Needed: 200 flanges a year to carry the probe head of a wafer test card on its circuit board. Datum: card centre, on the board's surface.

- A soldered substrate, 44 x 30 mm, and a 44 mm square guide plate occupy the middle. Leave them at least 1 mm all round.
- The head's base is Invar, 64 mm square, with its underside nominally 3.8 mm above the board. Solder height varies, so a shim of 0.05 to 0.65 mm goes under it.
- M2 screws from the head end in this part at (28.5, 14) and its three quarter-turns. Others pass through at (±28.5, ±28.5) and (0, ±28.5).
- M3 screws from behind the board enter by 3 mm at (±37.5, ±15) and (±15, ±37.5).
- 2.5 mm dowels at (±28.5, 0) rise 3.2 mm above the board.
- A cover with an 84 mm square inside drops over it.
- Probe preload lifts the head with 0.8 N; 15 to 85 °C.

The load is under 1 N, so flatness and heat decide this part. It is Invar like the head's base, so the two do not creep against each other as the card warms.

A thickness of 3.5 mm puts the nominal shim at 0.3 mm, near the middle of its range, so it can correct solder that is high or low. Both faces are ground parallel, because any wedge here would tilt the tips. The M3 screws get their full 3 mm of thread.

The 48 mm opening clears the 44 mm guide plate by 2 mm all round. The outside is 82 mm square: 2 mm of metal remains beyond the M3 threads, and the cover has 1 mm of room.

The ring is milled on a carrier, turned over and faced. Its dowel holes are 2.6 mm, since the dowels place only the ring and not the probes. Electroless nickel protects the Invar from rust.

The model, in FreeCAD:

```python
"""Mounting ring."""

import FreeCAD as App
import Part
from FreeCAD import Vector


def four(*points):
    """Each point and its mirror images about both axes."""
    return sorted({(i * x, j * y) for x, y in points for i in (1, -1) for j in (1, -1)})


def pinwheel(x, y):
    """A point at four quarter turns."""
    return [(x, y), (-y, x), (-x, -y), (y, -x)]


def rounded_square(size, radius, height):
    """A centred square plate with rounded corners."""
    box = Part.makeBox(size, size, height, Vector(-size / 2, -size / 2, 0))
    corners = [e for e in box.Edges if e.BoundBox.ZLength > height / 2]
    return box.makeFillet(radius, corners)


CLEAR = {1.6: 2, 2: 2.4, 3: 3.4}  # ISO 273 clearance holes
PIN_PLAY = 0.1
RING, RING_T, RING_OPENING, HEAD_R = 82, 3.5, 48, 3.5
RING_SCREWS = four((37.5, 15), (15, 37.5))
HEAD_GRID = 28.5
HEAD_SCREWS = four((HEAD_GRID, HEAD_GRID), (0, HEAD_GRID))
SPACER_SCREWS = pinwheel(HEAD_GRID, 14)
HEAD_PIN_D, HEAD_PINS = 2.5, four((HEAD_GRID, 0))

ring = rounded_square(RING, HEAD_R, RING_T)
ring = ring.cut(rounded_square(RING_OPENING, HEAD_R, RING_T))

holes = []
for d, places in ((3, RING_SCREWS), (2, SPACER_SCREWS), (CLEAR[2], HEAD_SCREWS), (HEAD_PIN_D + PIN_PLAY, HEAD_PINS)):
    for x, y in places:
        holes.append(Part.makeCylinder(d / 2, RING_T, Vector(x, y, 0)))

result = ring.cut(holes)
Part.show(result)
```
